A jack's nut must be stopped before it runs off the inner end of the screw's thread. The place for the stop is a groove 9.4 mm in diameter and 8 mm wide, between a plain 12 mm shank and a Tr12x2 thread. The nut arrives with a flat face 20 mm wide and 12.6 mm high, in which the thread opens to 12.5 mm. With the crank forced, the contact takes 11 kN. A closed piece can reach the groove only over the thread. 20,000 a year, lightly greased.

The 11 kN has to pass from the nut's face to the shank's shoulder, so I want a solid ring that fills the groove. A split ring would be easier to fit, but would not bear all round on the shoulder.

It is sawn 7.5 mm long from S355 tube, 20 mm with a 3.5 mm wall. The 13 mm bore goes over the thread. Swaging then closes it to a 9.4 mm bore and 17.5 mm outside, and it grows to the groove's 8 mm.

The shoulder between 12 and 9.4 mm has 43.7 mm² and sees 250 MPa. On the nut's side the ring overlaps the flat by about 77 mm² outside the thread, evenly left and right, at 143 MPa. Both stay under the 355 MPa yield. The ring is blackened before it is fitted.

CAD program (OpenSCAD, mm):

```openscad
// Stop ring.

$fn = 96;

RUNOUT_D = 9.4;
RUNOUT_W = 8;
// its tube slips over the thread
STOP_D = 17.5;
STOP_TUBE_D = 20;
STOP_TUBE_T = 3.5;
STOP_CUT_L = 7.5;

eps = 0.01;

module ring(outer_d, inner_d, length) {
    rotate([90, 0, 90])
        difference() {
            cylinder(d = outer_d, h = length);
            translate([0, 0, -eps])
                cylinder(d = inner_d, h = length + 2 * eps);
        }
}

// A thick ring of tube; swaged down, it fills the run-out groove.
module stop_ring(swaged = true) {
    if (swaged)
        ring(STOP_D, RUNOUT_D, RUNOUT_W);
    else
        ring(STOP_TUBE_D, STOP_TUBE_D - 2 * STOP_TUBE_T, STOP_CUT_L);
}

stop_ring();
```
